This base of a bench-top tool grinder guides the saddle, holds the wheel head's column and houses the switchgear. Millimetres from the middle of its lower front edge: x right, y back, z up.

- Bench area at most 550 x 500; whole machine at most 210 kg.
- Saddle: 325 long, its front travels from y -103 to 47. It runs on flats at z 96, x 30 to 220, and a 60° dovetail, 120 x 20, centred on x 125. Its front felts leave the ways and return.
- Feed nut: foot 62 wide at z 90, y 68 to 108.
- Column: 80 diameter, foot at x -183, y 320, z 90. It takes 60 N at z 485, 275 to the side.
- Two 64 mm switches in front; panels 124 x 58 behind, 166 x 62 left. Switchgear reached from above.
- Lamp: two M8 at y 402, x 177 and 221.
- Abrasive dust; 300 a year.

Solid, a block of 494 x 450 x 88 mm would weigh 141 kg (7.2 g/cm³) of the 210 kg allowed. The base is therefore an iron box, open below, with walls and deck about 12 mm thick and ribs between. At 300 a year a sand pattern pays and a metal mould does not.

The column sits 100 mm deep in a boss about 115 mm square at its top. A rib across the electrical room ties this boss to the ways, and the deck has a hatch on each side of the rib.

The ways run to y 380, because the saddle's rear end reaches 372. The dovetail's root is cut back, so that flat and flank can be scraped into the corner. At the front a ramp, 5.5 mm long and 2 mm high, leads the felts back on. A 62 mm channel locates the feed nut.

The cast walls lean by 2°, so switches and panels get flat seats, milled 4.5 mm in from the base's lower edge.

The part in build123d (millimetres):

```python
"""Base."""

from math import radians, tan
from build123d import *

UP, DOWN, LEFT, RIGHT, FRONT, BACK = (0, 0, 1), (0, 0, -1), (-1, 0, 0), (1, 0, 0), (0, -1, 0), (0, 1, 0)
ORIGIN, SIDES = (0, 0, 0), (-1, 1)
CUT, BASED = Mode.SUBTRACT, (Align.CENTER, Align.CENTER, Align.MIN)
PITCH = {2.5: 0.45, 3: 0.5, 4: 0.7, 5: 0.8, 6: 1, 8: 1.25, 10: 1.5, 12: 1.75, 14: 2, 16: 2}
RIVET_D = 2
RIVET_L = 5
STOCK = 3
DRAFT = 2
CAST_FILLET = 3
RIM_STOCK = 5  # on an open rim, which carries the gate and its blend
BASE_W, BASE_H = 494, 88
BASE_D, DECK, BASE_WALL = 450, 12, 12
CEILING = BASE_H - DECK
BAY_X, BAY_Y = (BASE_WALL - BASE_W / 2, 20), (BASE_WALL, BASE_D - BASE_WALL)  # electrical bay
CELLS_X, CELLS_Y = ((30, 121), (129, 235)), ((12, 148), (156, 294), (302, 438))  # rooms between the ribs
BAY_RECESS = 6
BAY_LIP = 5
BAY_RIB_Z = 38
ANCHOR_BOSS = 28
BAY_SCREWS = [(-231, 60), (-231, 242), (-231, 398), (18, 75), (18, 195), (18, 398)]
HATCH_AT, HATCH_W, HATCHES_Y, HATCH_COVER, HATCH_CORNER, HATCH_SEAT_Z = (-50, 251), 108, ((106, 278), (322, 396)), (132, 314), 10, 86  # over the switchgear and over the terminals
HATCH_SCREWS = [*((x, y) for x in (-60, 60) for y in (-85, 0, 85)), *((x, y) for x in (-30, 30) for y in (-151, 151))]
ANCHORS = [(x, y) for x in (-228, 228) for y in (19, 431)]  # M10 from below
EYE_HOLES = [(-175, 226), (125, 403)]  # M16 for two lifting eyes, in the deck
EYE_BOSS_Z = CEILING - 26  # the underside of their bosses
SIDE_EYE, EYE_SEAT = (20, 60), (36, 3)  # M16 in the right wall for the third sling; the machine is lifted with the saddle back and the sheet cover behind the saddle off
SWITCH_X, SWITCH_Z, SWITCH_W, SWITCH_SCREWS, SWITCH_HOLE, SEAT = (-153, -40), 42.5, 64, 48, 48, 4.5
DATA_PLATE, DATA_AT = (72, 30), (206, 18.5)
WINDOW_DEPTH = 16
INLET_PANEL = (124, 58)
INLET_AT = (-42, 44)
BUTTON_PANEL = (166, 62)
BUTTON_AT = (157, 41)
EARTH_AT, EARTH_LEDGE = (-6, 362, 66), (22, 52)  # in the rear hatch, on a ledge: its width and its underside
CONDUIT_AT = (-170, 415)
LAMP_GLAND_AT = (-45, 422)
DECK_CLIPS = [(40, 432), (90, 432)]
SADDLE_X, TABLE_Y, WAYS_Z = 125, 115, 96
CROSS_TRAVEL = (-85, 65)
WAYS_Y, WAYS_LEAD, CROSS_STOP_D = (0, 380), (5.5, 2), 12  # the ways start at the front wall, with a ramp for the felts
DOVETAIL_W = 120
DOVETAIL_H = 20
DOVETAIL_ANGLE = 60
CHANNEL_W, CHANNEL_Z, CROSS_NUT_Y, CROSS_NUT_SCREWS = 62, 90, 88, (42, 24)
CROSS_STOP = (-42, 85)
CROSS_STOP_GROOVE = (CROSS_STOP_D + 2, 8)
SADDLE_W = 190
COLUMN_X, COLUMN_Y, COLUMN_D = -183, 320, 80
COLUMN_Z = (90, 470)
COLUMN_CORE_D = 60
BOSS_TOP = 190
COLUMN_STOP_Z = 120
COLUMN_CLAMPS_Z = (145, 172)
PAD_HOLE = 8.5
PAD_GUIDE = 4
CLIP_LEG = 14
LAMP_AT = (287, 415)
LAMP_BOLTS = [(-110, -13), (-66, -13)]


def facing(at, way=UP, turn=0):
    """A place whose z axis points the given way."""
    return Plane(at, x_dir=BACK if way[0] else RIGHT, z_dir=way).location * Rot(0, 0, turn)


def corners(length, width, x=0, y=0):
    return [(x + i * length / 2, y + j * width / 2) for i in SIDES for j in SIDES]


def level(points, z):
    return [(x, y, z) for x, y in points]


def span(size, middle=0):
    return middle - size / 2, middle + size / 2


def outline(points):
    """A closed sketch through (u, v), or (u, v, corner radius)."""
    with BuildSketch() as sketch:
        with BuildLine():
            Polyline(*[point[:2] for point in points], close=True)
        make_face()
        for u, v, radius in (point for point in points if len(point) == 3):
            fillet(sketch.vertices().sort_by_distance((u, v, 0))[0], radius)
    return sketch.sketch


def rounded(us, vs, radius):
    return [(us[0], vs[0], radius), (us[1], vs[0], radius), (us[1], vs[1], radius), (us[0], vs[1], radius)]


def prism(points, axis, ends, mode=Mode.ADD):
    """Extrudes an outline along an axis: (y, z) along X, (x, z) along Y, (x, y) along Z."""
    plane, way = {"X": (Plane.YZ, RIGHT), "Y": (Plane.XZ, BACK), "Z": (Plane.XY, UP)}[axis]
    extrude(Pos(Vector(way) * ends[0]) * (plane * outline(points)), ends[1] - ends[0], dir=way, mode=mode)


def drafted(points, ends, edge=0.0, mode=Mode.ADD, plane=Plane.XY, angle=DRAFT):
    """A cast form, from an outline or a sketch, that narrows by the draft from its first end to its second, where edge rounds it."""
    form = Solid.extrude((outline(points) if isinstance(points, list) else points).face(), (0, 0, abs(ends[1] - ends[0])))
    form = form.draft(form.faces().sort_by(Axis.Z)[1:-1], Plane.XY, angle)
    if edge:
        form = form.fillet(edge, form.edges().group_by(Axis.Z)[-1])
    add(plane.offset(ends[0]).location * (form if ends[1] > ends[0] else form.mirror(Plane.XY)), mode=mode)


def blend(part, radius, xs, ys, zs, inside=True):
    """Fillets the sharp inside corners of a casting that lie in a box, or its outside corners."""
    normals = {}
    for face in part.faces():
        for edge in face.edges():
            if all(low < at < high for at, (low, high) in zip(edge @ 0.5, (xs, ys, zs))):
                normals.setdefault(edge, []).append(face.normal_at(edge @ 0.5))
    fillet([edge for edge, pair in normals.items() if pair[0].dot(pair[-1]) < 0.9 and part.is_inside(edge @ 0.5 + (pair[0] - pair[-1]) * 0.1) == inside], radius)


def lathe(points, edge=0.0, at=Location(), mode=Mode.ADD):
    """Revolves an anticlockwise (r, z) outline; edge chamfers its square outer corners."""
    profile = []
    for before, point, after in zip([points[-1], *points], points, [*points[1:], points[0]]):
        here = Vector(point[:2])
        a, b = here - Vector(before[:2]), Vector(after[:2]) - here
        square = a.normalized().cross(b.normalized()).Z > 0.99
        if edge and square and len(point) == 2 and point[0] and min(a.length, b.length) > 2 * edge:
            profile += [tuple(here - a.normalized() * edge)[:2], tuple(here + b.normalized() * edge)[:2]]
        else:
            profile.append(point)
    revolve(at * (Plane.XZ * outline(profile)), Axis.Z.located(at), mode=mode)


def slab(xs, ys, zs, mode=Mode.ADD):
    with Locations((min(xs), min(ys), min(zs))):
        Box(*(abs(b - a) for a, b in (xs, ys, zs)), align=Align.MIN, mode=mode)


def bosses(d, length, places=(ORIGIN,), way=UP, mode=Mode.ADD):
    with Locations(*[place if isinstance(place, Location) else facing(place, way) for place in places]):
        Cylinder(d / 2, length, align=BASED, mode=mode)


def holes(d, depth, places=(ORIGIN,), way=DOWN):
    bosses(d, depth, places, way, CUT)


def tapped(d, depth, places=(ORIGIN,), way=DOWN):
    """Blind threads, drilled three pitches deeper."""
    holes(d, depth, places, way)
    holes(round(d - PITCH[d], 1), depth + 3 * PITCH[d], places, way)


def dovetail_x(z):
    """Half the dovetail's width at a height over the ways."""
    return DOVETAIL_W / 2 - (DOVETAIL_H - z) / tan(radians(DOVETAIL_ANGLE))


def panel_screws(size):
    return corners(size[0] - 12, size[1] - 14)


DATA_RIVETS = corners(DATA_PLATE[0] - 6, DATA_PLATE[1] - 6)
COLUMN_RIVETS = corners(100, 100)
DATA_PLACE = Rot(-DRAFT, 0, 0) * facing((DATA_AT[0], 0, DATA_AT[1]), FRONT)
INLET_PLACE = facing((INLET_AT[0], BASE_D - SEAT, INLET_AT[1]), BACK)
BUTTON_PLACE = facing((SEAT - BASE_W / 2, *BUTTON_AT), LEFT)
HATCH_SEAT = rounded(*[span(size + 2, middle) for size, middle in zip(HATCH_COVER, HATCH_AT)], HATCH_CORNER)
HATCHES = [rounded(span(HATCH_W, HATCH_AT[0]), ys, HATCH_CORNER) for ys in HATCHES_Y]
WAYS_RAMP = [(0, WAYS_Z - WAYS_LEAD[1]), (WAYS_LEAD[0], WAYS_Z), (WAYS_LEAD[0], WAYS_Z + 2 * DOVETAIL_H), (0, WAYS_Z + 2 * DOVETAIL_H)]
SWITCH_PLACES = [facing((x, SEAT, SWITCH_Z), FRONT) for x in SWITCH_X]
BOSS_W = BASE_W + 2 * COLUMN_X
CROSS_NUT_HOLES = level(corners(*CROSS_NUT_SCREWS, SADDLE_X, CROSS_NUT_Y), CHANNEL_Z)
STOP_GROOVE_X = span(CROSS_STOP_GROOVE[0], SADDLE_X + CROSS_STOP[0])
STOP_GROOVE_Y = [TABLE_Y + CROSS_STOP[1] + end + side * CROSS_STOP_D / 2 for end, side in zip(CROSS_TRAVEL, SIDES)]
PANELS = ((INLET_PLACE, INLET_PANEL), (BUTTON_PLACE, BUTTON_PANEL))
WALL_SEATS = [*((place, (SWITCH_W + 1, SWITCH_W + 1), 3) for place in SWITCH_PLACES), *((place, (length + 2, width + 2), 5) for place, (length, width) in PANELS)]
WALL_WINDOWS = [(place, (length - 26, width - 16), 8) for place, (length, width) in PANELS]


def bay_outline(gap):  # the recess for the bay's cover, round the two anchor bosses
    (left, right), (front, rear) = [(low - BAY_LIP + gap, high + BAY_LIP - gap) for low, high in (BAY_X, BAY_Y)]
    reach = ANCHOR_BOSS / 2 + gap
    x, near, far = ANCHORS[0][0] + reach, ANCHORS[0][1] + reach, ANCHORS[1][1] - reach
    return [(x, front, 6), (right, front, 10), (right, rear, 10), (x, rear, 6), (x, far, 6), (left, far, 6), (left, near, 6), (x, near, 6)]


def way_section(side):
    """What is cut from the casting beside the dovetail; its root is relieved and its sharp edge keeps a land."""
    relief, land, top = 2, DOVETAIL_H - 2, DOVETAIL_H + 2 * STOCK
    points = [(dovetail_x(0), 0), (SADDLE_W / 2 + STOCK, 0), (SADDLE_W / 2 + STOCK, top), (dovetail_x(land), top), (dovetail_x(land), land),
              (dovetail_x(relief), relief), (dovetail_x(0), relief)]
    return [(SADDLE_X + side * x, WAYS_Z + z) for x, z in points]


def flush_boss(xs, ys, radius, top, wall):  # flush with one wall, and blended into the deck
    with BuildPart() as boss:
        drafted(rounded(xs, ys, radius), (-RIM_STOCK, top))
    with BuildPart() as blended:
        add(boss.part)
        deck = [(low - 5, high + 5) for low, high in (xs, ys)]
        slab(*deck, (CEILING, BASE_H))
        blend(blended.part, CAST_FILLET, *deck, span(1, BASE_H))
        split(bisect_by=wall.offset(8))
        add(boss.part)
    return blended.part


def base_form():
    flare, spread = [height * tan(radians(DRAFT)) for height in (RIM_STOCK, RIM_STOCK + BASE_H)]
    top = WAYS_Z + DOVETAIL_H + STOCK
    with BuildPart() as form:
        drafted(rounded(span(BASE_W + 2 * flare), (-flare, BASE_D + flare), 8), (-RIM_STOCK, BASE_H), 4)
        add(flush_boss(span(SADDLE_W + 2 * spread, SADDLE_X), (-flare, WAYS_Y[1] + spread), 8, top, Plane(ORIGIN, z_dir=BACK)))
        add(flush_boss(span(BOSS_W + 2 * flare, COLUMN_X), span(BOSS_W + 2 * flare, COLUMN_Y), 10, BOSS_TOP + STOCK, Plane.YZ.offset(-BASE_W / 2)))

        # The ways are cast as two ridges on a plinth
        for xs, floor in ((span(CHANNEL_W - 2 * STOCK), CHANNEL_Z), *((span(60, side * (DOVETAIL_W / 2 + STOCK + 30)), WAYS_Z) for side in SIDES)):
            lean = (top - floor - STOCK) * tan(radians(DRAFT))
            gap = [(xs[0], top), (xs[0] + lean, floor + STOCK, CAST_FILLET), (xs[1] - lean, floor + STOCK, CAST_FILLET), (xs[1], top)]
            prism([(SADDLE_X + x, *rest) for x, *rest in gap], "Y", WAYS_Y, CUT)
    return form.part


def base_casting():
    (left, divide), (front, rear), right = BAY_X, BAY_Y, CELLS_X[1][1]
    (x0, y0), (x1, y1) = [(x + side * (ANCHOR_BOSS / 2 + 1), y + side * (ANCHOR_BOSS / 2 + 1)) for (x, y), side in ((ANCHORS[0], 1), (ANCHORS[3], -1))]
    boss_x, boss_y = COLUMN_X + BOSS_W / 2 - 4, span(BOSS_W - 8, COLUMN_Y)
    with BuildPart() as casting:
        add(base_form())
        holes(COLUMN_CORE_D, BOSS_TOP, [(COLUMN_X, COLUMN_Y, BOSS_TOP + STOCK)])

        # Rooms open downward, round the anchor bosses; the electrical bay wraps round the column's boss, and a rib across it ties the boss to the ways
        front_bay = [(boss_x, boss_y[0]), (left, boss_y[0]), (left, y0), (x0, y0), (x0, front), (divide, front)]
        rear_bay = [(divide, rear), (x0, rear), (x0, y1), (left, y1), (left, boss_y[1]), (boss_x, boss_y[1])]
        bays = [[*front_bay, (divide, CELLS_Y[1][1]), (boss_x, CELLS_Y[1][1])], [*rear_bay, (boss_x, CELLS_Y[2][0]), (divide, CELLS_Y[2][0])]]
        drafted([(x, y, 8) for x, y in (*front_bay, *rear_bay)], (-RIM_STOCK, BAY_RIB_Z), 4, CUT)
        rib, near, far = CELLS_X[1][0], CELLS_Y[0][1], CELLS_Y[2][0]
        corner_cells = [[(rib, front), (x1, front), (x1, y0), (right, y0), (right, near), (rib, near)], [(rib, far), (right, far), (right, y1), (x1, y1), (x1, rear), (rib, rear)]]
        rooms = [*([(x, y, 8) for x, y in room] for room in (*bays, *corner_cells)), *(rounded(CELLS_X[0], ys, 10) for ys in CELLS_Y), rounded(CELLS_X[1], CELLS_Y[1], 10)]
        for room in [*rooms, rounded(span(100, COLUMN_X), span(100, COLUMN_Y), 20)]:
            drafted(room, (-RIM_STOCK, CEILING), 4, CUT)
        with Locations(*level(BAY_SCREWS, BAY_RECESS - STOCK)):
            Cone(8, 11, CEILING - 2, align=BASED)
        for at in EYE_HOLES:
            lathe([(0, EYE_BOSS_Z), (16, EYE_BOSS_Z, CAST_FILLET), (18, CEILING, CAST_FILLET), (22, CEILING), (22, CEILING + 1), (0, CEILING + 1)], at=Pos(*at))
        drafted(rounded((EARTH_AT[0] - EARTH_LEDGE[0] / 2, divide + 6), span(EARTH_LEDGE[0], EARTH_AT[1]), 5), (CEILING + 1, EARTH_LEDGE[1]), CAST_FILLET)
        for xs, ys in ((span(40, left), BAY_Y), ((EARTH_AT[0] - EARTH_LEDGE[0], divide + 18), BAY_Y), (span(60, EYE_HOLES[1][0]), CELLS_Y[2])):
            blend(casting.part, 2, xs, ys, (0, CEILING + 1))
    return casting.part


top = WAYS_Z + DOVETAIL_H
with BuildPart() as base:
    add(base_casting())
    slab(span(BASE_W + 2), (-1, BASE_D + 1), (0, BOSS_TOP), Mode.INTERSECT)

    # Underside: the bay's cover and the anchors
    prism(bay_outline(0), "Z", (0, BAY_RECESS), CUT)
    tapped(4, 9, level(BAY_SCREWS, BAY_RECESS), UP)
    tapped(10, 20, level(ANCHORS, 0), UP)
    tapped(16, 24, level(EYE_HOLES, BASE_H))
    holes(*EYE_SEAT, [(BASE_W / 2, *SIDE_EYE)], LEFT)
    tapped(16, 24, [(BASE_W / 2 - EYE_SEAT[1], *SIDE_EYE)], LEFT)

    # Two hatches in the deck under one cover, and the earth point
    prism(HATCH_SEAT, "Z", (HATCH_SEAT_Z, BASE_H), CUT)
    for hatch in HATCHES:
        prism(hatch, "Z", (EARTH_AT[2], BASE_H), CUT)
    holes(4, DECK, [(HATCH_AT[0] + x, HATCH_AT[1] + y, HATCH_SEAT_Z) for x, y in HATCH_SCREWS])
    holes(4, EARTH_AT[2] - EARTH_LEDGE[1], [EARTH_AT])

    # Cross ways, with a channel for the screw and a groove for the stop
    slab(span(SADDLE_W, SADDLE_X), WAYS_Y, (top, top + STOCK), CUT)
    for side in SIDES:
        prism(way_section(side), "Y", WAYS_Y, CUT)
    prism(WAYS_RAMP, "X", span(SADDLE_W + 2 * STOCK, SADDLE_X), CUT)
    slab(span(CHANNEL_W, SADDLE_X), (0, BASE_D), (CHANNEL_Z, top), CUT)
    holes(6, CHANNEL_Z - CEILING, CROSS_NUT_HOLES)
    prism(rounded(STOP_GROOVE_X, STOP_GROOVE_Y, 4), "Z", (top - CROSS_STOP_GROOVE[1], top), CUT)

    # Column seat
    holes(COLUMN_D, BOSS_TOP - COLUMN_Z[0], [(COLUMN_X, COLUMN_Y, BOSS_TOP)])
    holes(PAD_HOLE, BOSS_W / 2, [(COLUMN_X, COLUMN_Y, z) for z in COLUMN_CLAMPS_Z], BACK)
    holes(10, BOSS_W / 2, [(COLUMN_X, COLUMN_Y, COLUMN_STOP_Z), *[(COLUMN_X, COLUMN_Y + COLUMN_D / 2 + PAD_GUIDE, z) for z in COLUMN_CLAMPS_Z]], BACK)
    holes(RIVET_D, RIVET_L, [(COLUMN_X + x, COLUMN_Y + y, BOSS_TOP) for x, y in COLUMN_RIVETS])

    # Milled seats for switches and panels
    for openings, depth in ((WALL_SEATS, SEAT), (WALL_WINDOWS, -WINDOW_DEPTH)):
        for place, (length, width), radius in openings:
            extrude(place * outline(rounded(span(length), span(width), radius)), depth, mode=CUT)
    holes(SWITCH_HOLE, WINDOW_DEPTH, [place * facing(ORIGIN, DOWN) for place in SWITCH_PLACES])
    holes(4, 16, [place * facing(at, DOWN) for place in SWITCH_PLACES for at in level(corners(SWITCH_SCREWS, SWITCH_SCREWS), 0)])
    holes(4, 16, [place * facing(at, DOWN) for place, size in PANELS for at in level(panel_screws(size), 0)])
    holes(RIVET_D, RIVET_L + 1, [DATA_PLACE * facing(at, DOWN) for at in level(DATA_RIVETS, 0.5)])
    holes(16, DECK, [(*CONDUIT_AT, BASE_H)])
    holes(12, DECK, [(*LAMP_GLAND_AT, BASE_H)])
    holes(4, DECK + 4, [(x, y - CLIP_LEG, BASE_H) for x, y in DECK_CLIPS])
    holes(8, DECK + 4, [(LAMP_AT[0] + x, LAMP_AT[1] + y, BASE_H) for x, y in LAMP_BOLTS])

result = base.part
```
